This fixed link of a heavy robot joins the elbow to the wrist's roll gearbox. A drive shaft turns inside it. Distances run back from its front face; 600 a year.

- Front: gearbox flange 270 mm, spigot 226 × 14, twelve M10 on a 248 circle, 8 mm dowel on that circle.
- Around it: a bell 340 across, sixteen M8 threads on a 314 circle, 8 mm dowel.
- Rear, at 568: elbow face with a 256 bore, 16 deep, and M16 threads on a 310 circle, at 12°, 38° and 64° above and below level on both sides. 12 mm dowel at level.
- All three dowels stand at level on the right, seen from behind; the front two are midway between screws.
- Shaft: 56 mm, 55 under its bearing and seal. Its 80 × 13 bearing starts at 546 and must be held axially. A 55 × 72 × 8 seal keeps the gearbox's grease at the front.
- M12 lifting eye above, M12 breather below, two M10×1 grease points.
- Peak bending at the rear 12,250 N m; peak twist 2,450 N m.

Bending governs, and every kilogram here loads the joints behind, so the link is a round A356 tube with a flange at each end. It is sand-cast on one long core.

The tube is 194 mm outside with an 8 mm wall. Its section modulus is 209,000 mm³, so 12,250 N m gives 59 MPa.

The rear flange is 30 mm thick and 344 across. Its farthest screws sit 139 mm above and below centre, four only 32 mm, and the worst takes about 14 kN at peak. A 255.87 mm spigot, 8 mm high, centres the joint.

The front flange is 25 mm thick. The bell's screws pass through it from behind, outside the gearbox.

A cast bulkhead 84 mm back holds the shaft seal, so grease doesn't fill the tube. The rear bearing seat has a circlip groove.

Four cast ears hold the piece for machining and are milled off last. They stand at the top, the bottom and both sides, because the eye and grease bosses need a mould parted at level, and at 45° the ears' undersides would lock in it.

CAD program (build123d, mm):

```python
"""Forearm: z = 0 is its front face, +z runs to the rear and +y is up, so UP here faces the rear and FAR faces upward.
FOREARM_FRONT, FOREARM_REAR, EYE_AT and ROLL_BEARING are distances behind the wrist centre."""

import math
from functools import cache
from typing import NamedTuple
from build123d import *

FOREARM = 1305  # the elbow's axis to the wrist centre, along this link
STOCK, BACK_STOCK = 3, 2  # on machined faces of castings, and under the washers of a flange's screws
PLAY = 0.04  # comes off a spigot or a shaft in a locating fit
EASY = 0.13  # the play of a large spigot in a milled bore
FIRM = 0.012  # goes on to a bearing's journal, k5, or comes off its bore, M6
DOWELS = {8: 20, 12: 30, 20: 60}
REAM = 0.02
PITCH = {3: 0.5, 4: 0.7, 5: 0.8, 6: 1, 8: 1.25, 10: 1.5, 12: 1.75, 16: 2}
CLEAR = {3: 3.4, 4: 4.5, 5: 5.5, 6: 6.6, 8: 9, 10: 11, 12: 13.5, 16: 17.5}
WASHERS = {10: (10.5, 20, 2), 16: (17, 30, 3)}  # ISO 7089: bore, outside, thickness
PORT, PORT_PITCH = 10, 1  # grease ports M10x1
UP = (0, 0, 1)
DOWN = (0, 0, -1)
NEAR = (0, -1, 0)
FAR = (0, 1, 0)
REAR = (1, 0, 0)


def face(out, x=0, y=0, z=0):
    """A face of a piece, by its outward normal and a point."""
    return Plane((x, y, z), x_dir=FAR if abs(out[0]) > 0.9 else REAR, z_dir=out)


def polar(radius, angle):
    return radius * math.cos(math.radians(angle)), radius * math.sin(math.radians(angle))


def radial(radius, z, angle=90):
    """A face on a round piece's flank, for a cross hole."""
    return Plane((*polar(radius, angle), z), UP, (*polar(1, angle), 0))


class Bolts(NamedTuple):
    """A bolt circle that straddles its dowel, which stands at the angle turn."""
    circle: float
    count: int
    size: int
    turn: float = 0

    @property
    def spots(self):
        return [polar(self.circle / 2, self.turn + 360 * (k + 0.5) / self.count) for k in range(self.count)]

    @property
    def dowel(self):
        return [polar(self.circle / 2, self.turn)], 12 if self.size > 10 else 8


class Holes(NamedTuple):
    """Like holes in one face; depth is that of the full diameter or of the thread."""
    face: Plane
    spots: list
    d: float
    depth: float
    pitch: float = 0  # tapped
    reamed: bool = False
    sink: tuple = None  # counterbore: diameter, depth
    runout: float = 0  # drilled beyond the reamer
    point: float = 140  # of the drill

    @property
    def drill(self):
        return round(self.d - (self.pitch or self.reamed * (0.5 if self.d > 13 else 0.3)) + 0.001, 1)

    @property
    def drill_depth(self):
        return self.depth + 3 * self.pitch + self.runout

    def places(self, lift=0, on=Location()):
        return [on * self.face.location * Pos(x, y, lift) for x, y in self.spots]


def tapped(where, spots, size, depth, through=False, pitch=None):
    pitch = pitch or PITCH[size]
    return Holes(where, spots, size, depth + 2.5 * pitch * through, pitch)


def clearance(where, spots, size, thickness, sink=0):
    return Holes(where, spots, CLEAR[size], thickness + 1, sink=(CLEAR[size] + size * 2 // 3 + 0.5, sink) if sink else None)


def ports(where, spots, thickness):
    return tapped(where, spots, PORT, thickness, True, PORT_PITCH)


def dowel_seat(where, spots, d, depth=None, runout=2):
    """The holes that dowels are pressed into."""
    return Holes(where, spots, d - REAM, depth or DOWELS[d] / 2, reamed=True, runout=runout)


def dowel_way(where, spots, d, depth=None, runout=0):
    """The holes that slide over them."""
    return Holes(where, spots, d + REAM, (depth or DOWELS[d] / 2) + 1, reamed=True, runout=runout)


class Seat(NamedTuple):
    """A round milled face or bore: all metal between the diameters goes, from the face up to rise."""
    face: Plane
    d: float
    rise: float
    inner: float = 0
    fit: bool = False  # finished to size, with a lead-in at the top
    groove: bool = False
    lead: float = 0.5
    behind: bool = False  # cut from the flange's other side


class Flat(NamedTuple):
    """A milled rectangle about the face's origin; it runs out at both ends of its length."""
    face: Plane
    length: float
    width: float
    rise: float


class Reducer(NamedTuple):
    """A two-stage cycloidal reducer; z = 0 is the seat of its case flange, +z points to the carrier's face."""
    flange: float
    thick: float
    spigot: float
    back: float
    nose: float
    out: float
    carrier: float
    case_bolts: Bolts
    carrier_bolts: Bolts
    sleeve: float
    ratio: float
    rated: float
    kg: float
    ring: float = 0  # bore of the O-ring in the carrier's face
    outlet: tuple = ()  # place of the grease outlet in the carrier
    recess: float = 0  # pilot bore in the carrier's face

    @property
    def floor(self):
        """The back of the carrier's flange."""
        return self.out - 3 * self.carrier_bolts.size


REDUCER_4 = Reducer(270, 20, 226, 14, 100, 121, 206, Bolts(248, 12, 10), Bolts(184, 16, 10), 72, 36.75, 980, 22, 150)
BEARINGS = {"6007": (35, 62, 14), "6208": (40, 80, 18), "6826": (130, 165, 18), "6903": (17, 30, 7), "6911": (55, 80, 13),
            "6920": (100, 140, 20), "16006": (30, 55, 9), "7907 DB": (35, 55, 20), "7910 DB": (50, 72, 24)}
BORE_CLIPS = {55: (58, 2, 2.15), 72: (75, 2.5, 2.65), 80: (83.5, 2.5, 2.65)}  # DIN 472
CASE_FRONT = -116
CASE_MOUTH = 256
FOREARM_BOLTS = Bolts(310, 12, 16)
FOREARM_SCREWS = [polar(FOREARM_BOLTS.circle / 2, a + b) for a in (0, 180) for b in (-64, -38, -12, 12, 38, 64)]
FOREARM_FRONT, FOREARM_REAR = 621, FOREARM + CASE_FRONT
TUBE_R, FRONT_FLANGE, REAR_FLANGE = 97, (170, 25), (172, 30)  # radius, thickness
TUBE_WALL, BULKHEAD, SHAFT_SEAL = 8, (84, 98), (55, 72, 8)  # the bulkhead keeps the grease in reducer 4
EYE_AT = FOREARM - 297
BELL_BOLTS = Bolts(314, 16, 8)
ROLL_BEARING = 1167


def outline(points):
    """A face through corners (x, y); a third number rounds the corner, a negative one chamfers it."""
    edges, ends = [], []
    for before, corner, after in zip(points[-1:] + points[:-1], points, points[1:] + points[:1]):
        here, size = Vector(corner[:2]), corner[2] if len(corner) > 2 else 0
        back, on = ((Vector(p[:2]) - here).normalized() for p in (before, after))
        half = math.radians(back.get_angle(on)) / 2
        reach = size / math.tan(half) if size > 0 else -size
        ends.append((here + back * reach, here + on * reach))
        if size > 0:
            edges.append(Edge.make_three_point_arc(ends[-1][0], here + (back + on).normalized() * (size / math.sin(half) - size), ends[-1][1]))
        elif size < 0:
            edges.append(Edge.make_line(*ends[-1]))
    edges += [Edge.make_line(a[1], b[0]) for a, b in zip(ends, ends[1:] + ends[:1]) if (a[1] - b[0]).length > 1e-6]
    shape = Face(Wire(edges))
    return shape if shape.normal_at().Z > 0 else -shape


def box(x0, x1, y0, y1, corner=0):
    return [(x0, y0, corner), (x1, y0, corner), (x1, y1, corner), (x0, y1, corner)]


def disc(radius, x=0, y=0):
    return Pos(x, y) * Face(Wire.make_circle(radius))


def spin(profile, on=Plane.XY, mode=Mode.ADD):
    """Revolves a profile of (radius, height) corners about the normal of a face."""
    revolve(on.location * Plane.XZ.location * outline(profile), Axis(on.origin, on.z_dir), mode=mode)


def side_view(sketch, y0, y1, draft=0, mode=Mode.ADD):
    """Extrudes an (x, z) sketch from y0 to y1; with draft it narrows on the way."""
    extrude(Plane.XZ.offset(-y0) * sketch, abs(y1 - y0), dir=(0, y1 - y0, 0), taper=draft, mode=mode)


def plan_view(sketch, z0, z1, draft=0, mode=Mode.ADD):
    extrude(Plane.XY.offset(z0) * sketch, abs(z1 - z0), dir=(0, 0, z1 - z0), taper=draft, mode=mode)


@cache
def bit(d, depth, drill, drill_depth, sink, angle):
    """The room that a hole takes, with the drill's point."""
    mouth = [(sink[0] / 2, STOCK), (sink[0] / 2, -sink[1]), (d / 2, -sink[1])] if sink else [(d / 2, STOCK)]
    foot = [(d / 2, -depth)] + [(drill / 2, -depth)] * (drill < d) + [(drill / 2, -drill_depth)] * (drill_depth > depth)
    point = drill / 2 / math.tan(math.radians(angle / 2)) * (drill <= 25)
    return Solid.revolve(Plane.XZ * outline([(0, STOCK), *mouth, *foot, (0, -drill_depth - point)]), 360, Axis.Z)


def machine(*features):
    """Cuts seats, flats and holes into the part that is being built."""
    for f in features:
        if isinstance(f, Seat):
            mouth = [(f.d / 2, f.rise - f.lead), (f.d / 2 + f.lead, f.rise)] if f.fit else [(f.d / 2, f.rise)]
            spin([(f.inner / 2, 0), (f.d / 2, 0), *mouth, (f.inner / 2, f.rise)], f.face, Mode.SUBTRACT)
        elif isinstance(f, Flat):
            extrude(f.face * Face.make_rect(f.length, f.width), f.rise, dir=f.face.z_dir, mode=Mode.SUBTRACT)
        else:
            add([p * bit(f.d, f.depth, f.drill, f.drill_depth, f.sink, f.point) for p in f.places()], mode=Mode.SUBTRACT)


def clip_groove(where, bore):
    return Seat(where, BORE_CLIPS[bore][0], BORE_CLIPS[bore][2], groove=True)


def washer_seat(where, radius, bolts):
    """The back of a flange, faced under the washers of its screws."""
    return Seat(where, 2 * radius + 4, 6, bolts.circle - WASHERS[bolts.size][1] - 2, behind=True)


def housing(d):
    return (d - FIRM) / 2


def pilot(d):
    """A milled bore for the h7 spigot of a bought unit."""
    return d + EASY - PLAY


def bearing_seat(where, name, rise):
    return Seat(where, 2 * housing(BEARINGS[name][1]), rise, fit=True)


def cast_and_cut(outside, room, cuts, *tooling):
    """A casting: its outer body less its cores, then the machined features."""
    with BuildPart() as p:
        add(outside)
        add(room, mode=Mode.SUBTRACT)
        machine(*tooling, *(f for group in cuts.values() for f in group))
    return p.part


FOREARM_LONG = FOREARM_REAR - FOREARM_FRONT
EYE_Z, EYE_BOSS = EYE_AT - FOREARM_FRONT, TUBE_R + 7
ROLL_SEAT, PORT_Z = ROLL_BEARING - FOREARM_FRONT, BULKHEAD[0] - 14
EARS, EAR_Z = Bolts(372, 4, 8, 45), (4, 20)  # cast on the front flange for the fixture, level and upright so that they draw from the mould, and milled off last


@cache
def forearm_outside():
    (front_r, front), (rear_r, rear) = FRONT_FLANGE, REAR_FLANGE
    back = FOREARM_LONG - rear - BACK_STOCK
    with BuildPart() as p:
        spin([(0, -STOCK), (front_r + STOCK, -STOCK), (front_r + STOCK, front, 6), (146, front), (TUBE_R, front + 16, 25), (TUBE_R, back, 35), (rear_r, back),
              (rear_r, FOREARM_LONG + STOCK), (CASE_MOUTH / 2 + STOCK, FOREARM_LONG + STOCK), (CASE_MOUTH / 2 + STOCK, FOREARM_LONG + 8), (0, FOREARM_LONG + 8)])
        for k in range(EARS.count):
            plan_view(Rot(0, 0, EARS.turn + 360 * (k + 0.5) / EARS.count) * outline(box(front_r - 5, EARS.circle / 2 + 13, -14, 14, 8)), *EAR_Z)
        for radius, z in ((19, EYE_Z), (11, PORT_Z)):
            side_view(disc(radius, 0, z), -EYE_BOSS, EYE_BOSS)
    return p.part


@cache
def forearm_room():
    inside, neck = TUBE_R - TUBE_WALL, SHAFT_SEAL[1] / 2 - STOCK
    with BuildPart() as p:
        spin([(0, -20), (REDUCER_4.spigot / 2 - STOCK, -20), (REDUCER_4.spigot / 2 - STOCK, REDUCER_4.back + 4, 3), (inside, 30, 8),
              (inside, BULKHEAD[0], 6), (neck, BULKHEAD[0]), (neck, BULKHEAD[1]), (inside, BULKHEAD[1], 6), (inside, ROLL_SEAT - 8, 12),
              (36, ROLL_SEAT - 8), (36, FOREARM_LONG + 30), (0, FOREARM_LONG + 30)])
    return p.part


FOREARM_CASE_TAPS = tapped(face(DOWN), REDUCER_4.case_bolts.spots, 10, 23)
FOREARM_DOWELS = dowel_seat(face(DOWN), REDUCER_4.case_bolts.dowel[0] + BELL_BOLTS.dowel[0], 8)
FOREARM_REAR_HOLES = clearance(face(UP, z=FOREARM_LONG), FOREARM_SCREWS, 16, REAR_FLANGE[1])
FOREARM_EYE_TAPS = [tapped(face(out, 0, s * EYE_BOSS, EYE_Z), [(0, 0)], 12, 16, True) for out, s in ((FAR, 1), (NEAR, -1))]
FOREARM_PORTS = [ports(radial(EYE_BOSS, PORT_Z, angle), [(0, 0)], EYE_BOSS - TUBE_R + TUBE_WALL) for angle in (-90, 90)]
FOREARM_CUTS = {
    "front": [Seat(face(DOWN), 2 * FRONT_FLANGE[0] + 10, 6), Seat(face(DOWN, z=REDUCER_4.back + 1), pilot(REDUCER_4.spigot), REDUCER_4.back + 1, fit=True),
              Seat(face(DOWN, z=BULKHEAD[0] + 9), SHAFT_SEAL[1], 9, fit=True), FOREARM_CASE_TAPS, FOREARM_DOWELS, clearance(face(DOWN), BELL_BOLTS.spots, 8, FRONT_FLANGE[1])],
    "rear": [Seat(face(UP, z=FOREARM_LONG), 2 * REAR_FLANGE[0] + 4, 12, CASE_MOUTH - EASY), bearing_seat(face(UP, z=ROLL_SEAT), "6911", FOREARM_LONG + 8 - ROLL_SEAT),
             clip_groove(face(UP, z=ROLL_SEAT + BEARINGS["6911"][2]), 80), FOREARM_REAR_HOLES, dowel_way(face(UP, z=FOREARM_LONG), *FOREARM_BOLTS.dowel, runout=2),
             washer_seat(face(DOWN, z=FOREARM_LONG - REAR_FLANGE[1]), REAR_FLANGE[0], FOREARM_BOLTS)],
    "rim": [Seat(face(DOWN, z=FRONT_FLANGE[1] + 1), EARS.circle + 40, FRONT_FLANGE[1] + 2, 2 * FRONT_FLANGE[0])],
    "jig": FOREARM_EYE_TAPS + FOREARM_PORTS}

result = cast_and_cut(forearm_outside(), forearm_room(), FOREARM_CUTS)
```
